Robot link from shoulder to elbow, 300 a year. Datum: shoulder axis, which is y, with y = 0 at the robot's upright axis; x toward the elbow axis at x = 775.

- Shoulder reducer: output face y = -135, Ø112, twelve M8 on Ø92, Ø8 dowel at x = 46. Its case stands still: Ø132 out to y = -130, screw heads out to y = -118 within Ø156.
- Turret barrel Ø170 ends at y = -114; the link turns round it.
- Elbow drive: seats at y = -49, Ø130 and Ø108, sixteen M5 on Ø120; 80 mm motor back to y = -176, plugged from behind. Grease enters that seat 59.5 mm from the axis, toward +z.
- The forearm swings at y > -43.
- Shoulder buffers meet flats at (118, -100, ±55) with 19 kN.
- Ø20 elbow stop pin at x = 678, 40 deep from y = -45, 14 kN.
- M20 gland at x = 644, y = -54; cable clips near x = 190 and 450.
- Elbow cap: seats at y = -172, Ø118 spigot, four M4 on Ø130. Shoulder cover: Ø137 x 2, flush at y = -180, four M4 on Ø127.
- Peaks: 1,029 N m about y; 940 N m about the robot's upright axis.
- Light weight matters. Coolant splash.

A light, hollow link with a barrel at each end suits sand-cast A356. A sand core forms the closed hollow, and a hole near the root, later bored to Ø44, supports that core.

The tube is Ø100 with 6 mm walls. Its section modulus is 39,300 mm³, so the whole 1,029 N m would make 26 MPa. A shoulder buffer asks more: 19 kN at x = 118 is 2,242 N m, which would make 57 MPa. A356 aged to T6 yields at about 165 MPa, so the tube holds. It is centred at y = -110, which leaves 17 mm to the forearm's side.

At the shoulder it overhangs the turret's barrel and must be cut away to Ø178, 4 mm clear. That cut is the weak place. I thicken the wall to 12 mm as far as x = 150, carry the load past the cut in a tapered heel on the far side, and round the corner to R10. I estimate 51 MPa there at the 940 N m peak, to be measured. A buffer's blow passes the cut too, and its stress there is to be measured as well.

The shoulder screws clamp a 32 mm floor. The elbow barrel, Ø142, is open behind so the motor can be plugged up. Flat pads meet the buffers, and a boss with a web backs the stop pin.

CAD program (CadQuery, mm):

```python
"""Upper arm."""

import math
import cadquery as cq

UPPER_ARM = 775
LEAD = 0.5
SLIDE = 0.02
EDGE = 0.5  # chamfer on the machined edges that a hand meets
SLOT_TRAVEL = 1  # a dowel's slot is so much longer than wide
NOTCH_W, NOTCH_IN, NOTCH_L = 3, 2.5, 5  # at an axis' zero, one gauge blade drops into a notch in each of its links
STOP_TIGHT = 0.03
J2_PAD_X = 118
J2_PAD_Y = -100
J2_PAD_Z = 55
J2_PAD_D = 46
J3_PIN_D = 20
J3_PIN_DEEP = 40
J3_STOP_R = 97
J3_EAR_D = 38
SHOULDER_D = 170
J2_SEAT_Y = -92
HUB_NEAR, HUB_FAR, HUB_R, HUB_CLEAR_D = -120, -180, 14, 178
HUB_RECESS_D, HUB_RECESS, COVER_D, COVER_T = 116, 13, 137, 2
ARM_D, ARM_Y, ARM_BLEND = 100, -110, 8
ARM_WALL, ROOT_WALL, ROOT_L, ROOT_END = 6, 12, 150, 16
HEEL_Y, HEEL, ROOT_R = -124, [(134, 50), (110, 72, 60), (68, 300)], 10
ELBOW_D = 142
BARREL_NEAR = -45
BARREL_FAR = -172
J3_SEAT_Y = -7
ADAPTER_L = 42
ARM_GLAND_X, J3_STOP_X, ARM_PAD_Y, ARM_PAD_D = UPPER_ARM - 131, UPPER_ARM - J3_STOP_R, -54, 34
CORE_PLUG_X, CORE_PLUG_D, CORE_PLUG_Y = 150, 44, -178  # where the tube's core rests in the mould
J3_NIPPLE_Y = -60
J3_WAY_D = 3
J3_WAY_R = 59.5

J2_CASE_D = 132
J2_OUTPUT_D, J2_OUTPUT_H = 112, 43
J2_OUTPUT_SCREWS = (92, 12, 8)  # circle, number, thread
J3_FLANGE_D, J3_PILOT_D = 130, 108
J3_CASE_SCREWS = (120, 16, 5)
PILOT = 3  # how deep a link sits over a reducer's output
J2_DOWEL_D, J2_DOWEL_L, J2_DOWEL_R = 8, 16, 46
CLIP_X = (190, 450)
CLIP_ANGLE = -146
CLIP_BOSS_D, CLIP_BOSS_R = 16, 59  # the lower clip stands on the heel
SCREWS = {4: (0.7, 4.5), 5: (0.8, 5.5), 6: (1, 6.6), 8: (1.25, 9)}  # pitch, clearance hole


def across(y, x=0, z=0, way=1):
    """A face square to y, looking along +y (way 1) or -y (way -1)."""
    return cq.Plane((x, y, z), (1, 0, 0), (0, way, 0))


def along(x, y=0, z=0, way=1):
    """A face square to x, looking along +x (way 1) or -x (way -1)."""
    return cq.Plane((x, y, z), (0, 1, 0), (way, 0, 0))


def level(z, x=0, y=0, way=1):
    """A face square to z, looking up (way 1) or down (way -1)."""
    return cq.Plane((x, y, z), (1, 0, 0), (0, 0, way))


def polar(radius, angle):
    return radius * math.cos(math.radians(angle)), radius * math.sin(math.radians(angle))


def outline(corners):
    """A closed outline through (x, y) corners; a third number rounds that corner."""
    points = [corner[:2] for corner in corners]
    sketch = cq.Sketch().polygon([*points, points[0]])
    for x, y, *edge in corners:
        if edge:
            sketch = sketch.reset().vertices(cq.selectors.NearestToPointSelector((x, y, 0))).fillet(edge[0])
    return sketch.reset()


def pear(large, small, distance, plane):
    """Two circles, the small one toward +x, and the tangents between them."""
    slant = math.degrees(math.acos((large - small) / 2 / distance))
    (a, b), (c, d) = polar(large / 2, slant), polar(small / 2, slant)
    return (
        cq.Workplane(plane)
        .moveTo(a, b)
        .threePointArc((-large / 2, 0), (a, -b))
        .lineTo(distance + c, -d)
        .threePointArc((distance + small / 2, 0), (distance + c, d))
        .close()
    )


def turn(profile, face, seam=180):
    """Revolves a section of (diameter, height) corners about the face's normal."""
    radial = face.toWorldCoords(polar(1, seam)) - face.origin
    side = cq.Plane(face.origin, radial, radial.cross(face.zDir))
    section = outline([(d / 2, *rest) for d, *rest in profile])
    return cq.Workplane(side).placeSketch(section).revolve(360, (0, 0, 0), (0, 1, 0))


def rod(diameter, low, high, face, seam=180):
    return turn([(0, low), (diameter, low), (diameter, high), (0, high)], face, seam)


def join(body, feature, radius):
    """Adds a feature, and fillets the hollow creases between it and the rest of the body."""
    old = {edge.hashCode() for edge in body.edges().vals()}
    joined = body.union(feature)
    solid = joined.solids().val()
    faces = [(face, face.Edges()) for face in joined.faces().vals()]

    def hollow(edge):
        point = edge.positionAt(0.5)
        normals = [face.normalAt(point).normalized() for face, edges in faces if any(edge.isSame(e) for e in edges)]
        step = normals[0] - normals[-1]
        return step.Length > 0.2 and solid.isInside(point + step.normalized() * 0.2)

    creases = [edge for edge in joined.edges().vals() if edge.hashCode() not in old and hollow(edge)]
    return joined.newObject(creases).fillet(radius)


def circle(diameter, count, start=0):
    return [polar(diameter / 2, start + k * 360 / count) for k in range(count)]


def drilled(face, spots, d, depth, core=None, deep=None):
    """Cutters for like holes in one face, which go on at the core's diameter if one is given."""
    step = [(d, -depth), (core, -depth)] if core else []
    core, deep = core or d, deep or depth
    tool = turn([(0, 0.5), (d, 0.5), *step, (core, -deep), (0, -deep - 0.3 * core)], cq.Plane.XY()).val()
    return cq.Workplane(face).pushPoints(spots).eachpoint(lambda place: tool.moved(place), True)


def tapped(face, spots, thread, depth, fine=0):
    """A thread is drawn at its major diameter, over a drilled hole three pitches deeper."""
    pitch = fine or SCREWS[thread][0]
    return drilled(face, spots, thread, depth, round(thread - pitch + 0.001, 1), depth + 3 * pitch)


def stop_hole(face, pin_d, depth):
    return drilled(face, CENTRE, pin_d - STOP_TIGHT, depth, pin_d - 0.25, depth + 1)


def bore(face, *steps):
    """A stepped bore in a face: (diameter, depth) of each step; a third number is the lead-in of a step that fits."""
    profile, top = [(0, 0)], 0
    for d, depth, *lead in steps:
        profile += [(d + 2 * lead[0], -top), (d, -top - lead[0]), (d, -depth)] if lead else [(d, -top), (d, -depth)]
        top = depth
    return turn([*profile, (0, -top)], face)


def break_rim(body, face):
    """Chamfers the edges round the body's flat end that lies in the face."""
    end = body.faces(cq.selectors.NearestToPointSelector(face.origin.toTuple())).val()
    return body.newObject(end.outerWire().Edges()).chamfer(EDGE)


def zero_notch(y, x, diameter):
    """A zero notch at the top of a round face's edge."""
    place = cq.Plane((x, y, diameter / 2), (0, 0, 1), (0, 1, 0))
    return cq.Workplane(place).center(NOTCH_W, 0).slot2D(2 * (NOTCH_W + NOTCH_IN), NOTCH_W).extrude(-NOTCH_L)


def clip_face(x, diameter):
    """A face that looks outward from the tube, where a clip stands."""
    y, z = polar(1, CLIP_ANGLE)
    return cq.Plane((x, ARM_Y + y * diameter / 2, z * diameter / 2), (1, 0, 0), (0, y, z))


ARM_CLIP_FACES = [clip_face(x, d) for x, d in zip(CLIP_X, (2 * CLIP_BOSS_R, ARM_D))]


def upper_arm_body():
    body = turn([(0, HUB_FAR), (SHOULDER_D, HUB_FAR, HUB_R), (SHOULDER_D, BARREL_NEAR), (0, BARREL_NEAR)], across(0))
    body = body.union(turn([(0, HEEL[0][1]), *HEEL, (0, HEEL[-1][1])], along(0, HEEL_Y), seam=0))
    body = body.cut(cq.Workplane(across(HUB_FAR, way=-1)).rect(2 * SHOULDER_D, 2 * SHOULDER_D).extrude(50))
    body = body.union(rod(ARM_D, 40, UPPER_ARM - 20, along(0, ARM_Y), seam=0))
    body = join(body, rod(ELBOW_D, BARREL_FAR, BARREL_NEAR, across(0, UPPER_ARM), seam=0), ARM_BLEND)
    # Flat pads for the buffers of axis 2
    for way in (1, -1):
        pad = turn([(0, 0), (J2_PAD_D + 4, 0), (J2_PAD_D, J2_PAD_Z), (0, J2_PAD_Z)], level(0, J2_PAD_X, J2_PAD_Y, way))
        body = join(body, pad, 1.5)
    # Pad for the gland, ear for the elbow's buffer, bosses of the core hole and the lower clip
    pad = pear(ARM_PAD_D, ARM_PAD_D - 4, J3_STOP_X - ARM_GLAND_X, across(ARM_PAD_Y + 2, ARM_GLAND_X)).extrude(-22)
    body = join(body, pad, 2)
    ear_face = cq.Plane((J3_STOP_X + J3_EAR_D, BARREL_NEAR, 0), (-1, 0, 0), (0, 1, 0))
    body = body.union(pear(J3_EAR_D + 8, J3_EAR_D, J3_EAR_D, ear_face).extrude(-30))
    body = join(body, rod(CORE_PLUG_D + 12, CORE_PLUG_Y, ARM_Y, across(0, CORE_PLUG_X)), 3)
    return body.union(turn([(0, 0), (CLIP_BOSS_D, 0), (3 * CLIP_BOSS_D, -9), (0, -18)], ARM_CLIP_FACES[0]))


def upper_arm_room():
    inside = ELBOW_D - 2 * ARM_WALL
    root, tube = ARM_D - 2 * ROOT_WALL, ARM_D - 2 * ARM_WALL
    room = turn([(0, 60), (root, 60), (root, ROOT_L), (tube, ROOT_L + 30), (tube, UPPER_ARM), (0, UPPER_ARM)], along(0, ARM_Y))
    room = room.cut(rod(HUB_CLEAR_D + 2 * ROOT_END, HUB_FAR, 0, across(0)))
    room = room.union(
        turn([(0, BARREL_NEAR), (103, BARREL_NEAR), (103, BARREL_NEAR - 25), (inside, BARREL_NEAR - 32, 4), (inside, BARREL_FAR + 19, 4),
              (113, BARREL_FAR + 15), (113, BARREL_FAR), (0, BARREL_FAR)], across(0, UPPER_ARM), seam=0)
    )
    room = room.union(rod(CORE_PLUG_D - 5, CORE_PLUG_Y, ARM_Y, across(0, CORE_PLUG_X)))
    # Boss behind the buffer's pin, and a web from it to the tube's walls
    ear, deep = across(BARREL_NEAR, J3_STOP_X), J3_PIN_DEEP + 11
    room = room.cut(turn([(0, -deep), (J3_EAR_D, -deep, 5), (J3_EAR_D, 0), (0, 0)], ear))
    return room.cut(cq.Workplane(ear).rect(10, ARM_D).extrude(6 - deep))


def screw_circle(screws):
    pcd, count, _ = screws
    return circle(pcd, count, 180 / count)


COVER_CIRCLE = circle(127, 4, 45)
ELBOW_CAP_CIRCLE = circle(130, 4, 45)
CENTRE = [(0, 0)]
J2_DROP = HUB_NEAR - (J2_SEAT_Y - J2_OUTPUT_H)
HUB_FLOOR = HUB_NEAR - J2_DROP - HUB_FAR - HUB_RECESS
HUB_LIP = ROOT_R - math.sqrt(ROOT_R ** 2 - (ROOT_R - (HUB_CLEAR_D - SHOULDER_D) / 2) ** 2)  # the root's radius runs right round the hub's rim
ADAPTER_Y = J3_SEAT_Y - ADAPTER_L
ARM_COVER_FACE = across(HUB_FAR, way=-1)
ARM_J3_FACE = across(BARREL_NEAR, UPPER_ARM)
ARM_CAP_FACE = across(BARREL_FAR, UPPER_ARM, way=-1)
ARM_PLUG_FACE = across(CORE_PLUG_Y, CORE_PLUG_X, way=-1)
ARM_RECESS_FACE = across(HUB_FAR + HUB_RECESS, way=-1)
ARM_ADAPTER_FACE = across(ADAPTER_Y, UPPER_ARM)

ARM_SEATS = [
    bore(across(HUB_NEAR), (J2_CASE_D + 4, J2_DROP - PILOT), (J2_OUTPUT_D, J2_DROP, LEAD)),
    bore(ARM_COVER_FACE, (COVER_D + 1, COVER_T), (HUB_RECESS_D, HUB_RECESS)),
    bore(ARM_J3_FACE, (J3_FLANGE_D, BARREL_NEAR - ADAPTER_Y, LEAD), (J3_PILOT_D, 28)),
    bore(ARM_CAP_FACE, (118, 18, LEAD)),
    bore(ARM_PLUG_FACE, (CORE_PLUG_D, 17, LEAD)),
    bore(across(BARREL_NEAR, ARM_GLAND_X), (ARM_PAD_D + 2, BARREL_NEAR - ARM_PAD_Y)),
]
ARM_HOLES = [
    # Screws of axis 2, and the drain
    drilled(ARM_RECESS_FACE, screw_circle(J2_OUTPUT_SCREWS), SCREWS[J2_OUTPUT_SCREWS[2]][1], HUB_FLOOR + 1),
    tapped(ARM_RECESS_FACE, CENTRE, 6, 10),
    # Cover, elbow and its cap
    tapped(across(HUB_FAR + COVER_T, way=-1), COVER_CIRCLE, 4, 10),
    tapped(ARM_ADAPTER_FACE, screw_circle(J3_CASE_SCREWS), J3_CASE_SCREWS[2], 14),
    tapped(ARM_CAP_FACE, ELBOW_CAP_CIRCLE, 4, 10),
    # Gland, buffer's pin and clips
    tapped(across(ARM_PAD_Y, ARM_GLAND_X), CENTRE, 20, 16, fine=1.5),
    stop_hole(across(BARREL_NEAR, J3_STOP_X), J3_PIN_D, J3_PIN_DEEP),
    *[tapped(face, CENTRE, 5, 8) for face in ARM_CLIP_FACES],
    # Ways of the drain and the grease
    drilled(ARM_RECESS_FACE, CENTRE, 5, HUB_FLOOR + 1),
    tapped(level(ELBOW_D / 2, UPPER_ARM, J3_NIPPLE_Y), CENTRE, 6, 9),
    drilled(ARM_ADAPTER_FACE, [(0, -J3_WAY_R)], J3_WAY_D, ADAPTER_Y - J3_NIPPLE_Y),
]

arm = upper_arm_body()
for end_face in (ARM_J3_FACE, ARM_CAP_FACE, ARM_PLUG_FACE):
    arm = break_rim(arm, end_face)
arm = arm.cut(upper_arm_room())
# The tube overhangs the turret's barrel
arm = arm.cut(turn([(0, HUB_NEAR), (HUB_CLEAR_D, HUB_NEAR, ROOT_R), (HUB_CLEAR_D, 0), (0, 0)], across(0)))
for cutter in (*ARM_SEATS, *ARM_HOLES):
    arm = arm.cut(cutter)

# The dowel's slot points at the axis, in line with the pilot, so its pin only clocks the piece
slot_w = J2_DOWEL_D + SLIDE
arm = arm.cut(
    cq.Workplane(across(HUB_NEAR - J2_DROP, J2_DOWEL_R))
    .slot2D(SLOT_TRAVEL + slot_w, slot_w)
    .extrude(-(J2_DOWEL_L / 2 + 1))
)

# Broken edge of the cover's seat
mouth_d = COVER_D + 1
arm = arm.cut(turn([(0, EDGE), (mouth_d + 4 * EDGE, EDGE), (mouth_d - 2 * EDGE, -2 * EDGE), (0, -2 * EDGE)], ARM_COVER_FACE))

arm = arm.cut(zero_notch(HUB_NEAR + HUB_LIP, 0, SHOULDER_D))
arm = arm.cut(zero_notch(BARREL_NEAR, UPPER_ARM, ELBOW_D))

result = arm
```
